- Joins one landing leg of an 18 kg drone to the side of its chassis. Two per aircraft, 200 a year.
- Datum: on the chassis rail's outer face, at half its height and midway between its four M4 threads, which is 9 mm ahead of the rail's own middle; y outboard, z up.
- Rail: 36 mm high, with M4 threads at x ±25, z ±11. From z 18 up and from z −18 down, the deck and the belly cover stand out up to 5 mm from its face. Between these heights the cover does so too, beyond x ±31.3.
- Leg: Ø28 tube with a 0.6 mm wall. Its axis crosses z 0 at y 36.6 and leans outward by 26° going down. The tube's upper end is at about z −2.
- The leg has a Ø3.1 hole on its outboard side, 25 mm from that end, for an M3 screw that fixes its angle.
- A split metal collar, 34 mm bore and 26 mm long, is available to grip the leg at the mount's lower end.
- A battery bay overhangs: its side runs from y 5, z 19.5 to y 26.5, z 40.
- Worst landing: 527 N upward at the skid, y 180.
- The leg must come off for repair.

527 N at 180 mm is 95 N m on the rail, so the bolts and the root of the bracket settle the size. The flange is 62 × 35.4 × 12 mm. Tipping about its top edge, the lower two bolts share 95 N m/28.7 mm, about 1,650 N each.

A 28 mm wide, 34 mm high web runs out to the leg's socket. Less the pocket behind the flange it has about 4,700 mm³, so it sees some 19 MPa. PA12 bears that, but a drop test has to confirm it. Powder printing makes the leaning socket, the pocket and the cut for the battery bay without a tool.

The lower 26 mm of the socket is a neck of 34 mm outside and 28 mm bore, with four slits, so the collar can close it on the tube. Above it the bore opens to 28.3 mm. A boss with a brass M3 insert holds the screw that enters the leg's hole. The nose of the socket is hollow.

The model, in CadQuery:

```python
"""Leg mount. Here y runs from the aircraft's middle, so the brief's datum lies at y 47; x and z are the brief's."""

import cadquery as cq

ARM_HEIGHT = 308  # z 0, the middle of the rail's height, above the skids' soles
LEAD_IN = 0.5
PRINT_GAP = 0.3
CLEARANCE = {3: 3.4, 4: 4.5, 5: 5.5}
SHORT_INSERT_L = 4
BEAM_H = 36
PLATE_T, DECK_HALF, BELLY_HALF = 1.5, 52, 48
DECK_Z = BEAM_H / 2 + PLATE_T
RAIL_Y = 44
RAIL_T = 6
RAIL_FACE = RAIL_Y + RAIL_T / 2
ARM_D = 28
KEY_BOSS = (8, 20)
SLIT_W = 1.5
SKID_Y = 227
CAP_D = 28
SKID_Z = CAP_D / 2 - ARM_HEIGHT
LEG_LEAN = 26
LEG_D = 28
LEG_Z = (13, 325)
LEG_COLLAR_Z = (262, 288)
LEG_NECK_D = 34
LEG_SLITS = 4
LEG_SOCKET_D, LEG_SOCKET_TOP, LEG_SOCKET_TIP, LEG_KEY_Z = 38, 332, (368, 20), 300
LEG_HOLLOW, LEG_POCKET = ((25, 16), 32), (18, 20, 16, 4)  # a cone above the leg's end: diameters, depth; a pocket behind the flange: width, height, depth, radius
LEG_FLANGE_L, LEG_FLANGE_T, LEG_WEB_W, LEG_BOLTS = 62, 12, 34, [(x, z) for x in (-25, 25) for z in (-11, 11)]
SKIN = [(-19, 161, 44, 157, 49, -158), (20, 163, 44, 156, 52, -158), (31, 164, 43, 153, 52, -158), (69, 166, 42, 127, 73.5, -158),
        (145, 169, 41, 129, 73.5, -158), (152, 166, 41, 128, 72, -158), (157, 140, 38, 119, 66, -156), (160, 117, 32, 104, 42, -148)]
HALF_WIDTH = SKIN[3][4]
ROOF_Z = 138
HOOP_TOP = 148
BATTERY_Z = (40, 146)


def lathe(outside):
    """A solid turned about z: (diameter, z) along the outside."""
    points = [(0, outside[0][1]), *[(d / 2, z) for d, z in outside], (0, outside[-1][1])]
    return cq.Workplane("XZ").polyline(points).close().revolve(360, (0, 0, 0), (0, 1, 0))


def spot(place, point=(0, 0, 0)):
    return cq.Vector(*(place * cq.Location(point)).toTuple()[0])


LEG = cq.Location((0, SKID_Y, SKID_Z), (1, 0, 0), LEG_LEAN)


def on_leg(body):
    """A body drawn about z, moved onto the leg's axis."""
    return cq.Workplane(obj=body.val().moved(LEG))


def bay_section(grow=0):
    """Across the battery bay: (y, z)."""
    half = [(DECK_HALF + grow, DECK_Z), (HALF_WIDTH + grow, BATTERY_Z[0] - grow), (HALF_WIDTH + grow, ROOF_Z - PRINT_GAP + grow),
            (HALF_WIDTH - 4 + grow, ROOF_Z - PRINT_GAP + grow), (HALF_WIDTH - 9 + grow, HOOP_TOP)]
    return cq.Workplane("YZ").polyline([*half, *[(-y, z) for y, z in reversed(half)]]).close()


neck_end, shoulder = LEG_COLLAR_Z
socket = lathe([(LEG_NECK_D - 1, neck_end), (LEG_NECK_D, neck_end + LEAD_IN), (LEG_NECK_D, shoulder),
                (LEG_SOCKET_D, shoulder), (LEG_SOCKET_D, LEG_SOCKET_TOP), LEG_SOCKET_TIP[::-1]])

rail_face = cq.Workplane("XZ", origin=(0, RAIL_FACE, 0))
flange = rail_face.rect(LEG_FLANGE_L, BEAM_H - 2 * PRINT_GAP).extrude(-LEG_FLANGE_T).edges("|Y").fillet(5)

low = spot(LEG, (0, 0, shoulder + 12))
web = (
    cq.Workplane("YZ")
    .polyline([(BELLY_HALF + 1, -BEAM_H / 2 + 1), (low.y - 14, -BEAM_H / 2 + 1), (low.y - 4, low.z),
               (spot(LEG, (0, 0, LEG_SOCKET_TOP + 10)).y, BEAM_H / 2 - 1), (BELLY_HALF + 1, BEAM_H / 2 - 1)])
    .close()
    .extrude(LEG_WEB_W / 2 - 3, both=True)
)

bore = lathe([(LEG_D + 2 * LEAD_IN, neck_end), (LEG_D, neck_end + LEAD_IN), (LEG_D, shoulder),
              (LEG_D + PRINT_GAP, shoulder), (LEG_D + PRINT_GAP, LEG_Z[1]),
              (LEG_HOLLOW[0][0], LEG_Z[1]), (LEG_HOLLOW[0][1], LEG_Z[1] + LEG_HOLLOW[1])])
pocket = rail_face.rect(LEG_POCKET[0], LEG_POCKET[1]).extrude(-LEG_POCKET[2]).edges("|Y").fillet(LEG_POCKET[3])

# A boss in nylon for the insert of a key screw, which reaches into a tube's wall.
key_d, reach = KEY_BOSS
key = cq.Workplane("XZ", origin=(0, reach, LEG_KEY_Z))
key_boss = key.circle(key_d / 2).extrude(reach - ARM_D / 2 - 1)
key_insert = key.circle(4 / 2).extrude(SHORT_INSERT_L + 0.5)
key_hole = key.circle(CLEARANCE[3] / 2).extrude(reach - ARM_D / 2 + 1)

slits = (
    cq.Workplane("XY", origin=(0, 0, neck_end))
    .polarArray(LEG_D / 2, 0, 360, LEG_SLITS)
    .rect(LEG_NECK_D - LEG_D + 2, SLIT_W)
    .extrude(shoulder - neck_end - 2)
)
bolts = rail_face.pushPoints(LEG_BOLTS).circle(CLEARANCE[4] / 2).extrude(-LEG_FLANGE_T)

result = (
    on_leg(socket)
    .union(flange)
    .union(web)
    .cut(bay_section(PRINT_GAP).extrude(LEG_FLANGE_L, both=True))
    .cut(on_leg(bore))
    .cut(pocket)
    .union(on_leg(key_boss))
    .cut(on_leg(key_insert))
    .cut(on_leg(key_hole))
    .cut(on_leg(slits))
    .cut(bolts)
)
```
